We need the seat between a lift motor and the square arm beneath it. Datum: the motor's axis, x outward along the arm, mm.

The arm is 32 wide with a flat top. A block inside it has M4 threads at (-4, ±8) and (34, ±8), below 4.5 mm holes in the arm's 1.5 mm wall. The motor has a flat base, 86 in diameter and 6 thick, with four M4 through threads on a 60 circle at 45 degrees to the arm. No key reaches the joint from above once the base is on.

Three motor wires and their plug pass down through a 23 x 12 slot in the arm, centred at x -32 and long across the arm. A rubber grommet for 5.5 mm of metal lines their way; its upper lip stands in a 26 x 15 opening in the base. The base also has cooling openings at radius 34, 10 wide and 44 degrees long between the centres of their round ends: one on each side of the arm and one over its outer end, above the threads at x 34.

Thrust is up to 97 N and torque 3.8 N m. Four per aircraft, 200 a year.

Two screw patterns that don't line up call for an adapter plate. It is a disc of 4 mm 6061, laser cut to the motor base's 86 mm, then countersunk and anodised.

The four screws into the arm's block lie under the motor, so their heads must be flush. Countersinks 9 mm across go 2.25 mm deep and leave 1.75 mm of straight hole. These screws go in with threadlocker, since no key reaches them later and the base's outer opening leaves two of the heads almost uncovered. The motor's own screws come from below. On the 60 mm circle they sit 21 mm off the arm's centre line, so their 7.6 mm heads clear the tube's side by about 1.4 mm and a key reaches them. An M4 x 10 screw fills the 6 mm base exactly.

A 23 x 12 mm slot continues the wires' way into the arm. The plate's 4 mm and the arm's 1.5 mm wall make up the grommet's 5.5 mm, so no wire rubs on a cut edge. Two curved windows repeat the base's side openings. They lie outside the arm's width, so cooling air can enter from below.

The model, in build123d:

```python
"""Motor plate."""

import math
from build123d import *

LEG_OUT = 15
BLOCK_SCREWS = [(LEG_OUT + x, y) for x in (-19, 19) for y in (-8, 8)]  # from the motor axis
LEAD_X, LEAD_SLOT = -32, (23, 12)  # way for the phase wires and their plug
CLEAR = {2: 2.4, 3: 3.4, 4: 4.5, 5: 5.5, 6: 6.6}  # ISO 273 medium


def polar(r, angle):
    return r * math.cos(math.radians(angle)), r * math.sin(math.radians(angle))


def circle_of(d, count=4, first=45):
    return [polar(d / 2, first + 360 * k / count) for k in range(count)]


MOTOR_PLATE_T, BASE_D = 4, 86
MOTOR_SCREWS = circle_of(60)
BASE_WINDOW = (34, 10, 44)  # radius, width, degrees
CUT = Mode.SUBTRACT


def countersunk(d, head, x, y, z):
    with Locations((x, y, z)):
        Cone(d / 2, head / 2, (head - d) / 2, align=(Align.CENTER, Align.CENTER, Align.MAX), mode=CUT)


def holes(d, places):
    with Locations(*places):
        Circle(d / 2, mode=CUT)


def kidney(radius, width, degrees, middle, mode=CUT):
    SlotArc(Edge.make_circle(radius, start_angle=middle - degrees / 2, end_angle=middle + degrees / 2), width, mode=mode)


with BuildPart() as p:
    with BuildSketch():
        Circle(BASE_D / 2)
        holes(CLEAR[4], MOTOR_SCREWS + BLOCK_SCREWS)
        with Locations((LEAD_X, 0)):
            SlotOverall(*LEAD_SLOT, rotation=90, mode=CUT)
        for middle in (90, 270):  # cooling air
            kidney(*BASE_WINDOW, middle)
    extrude(amount=MOTOR_PLATE_T)
    for x, y in BLOCK_SCREWS:
        countersunk(CLEAR[4], 9, x, y, MOTOR_PLATE_T)

result = p.part
```
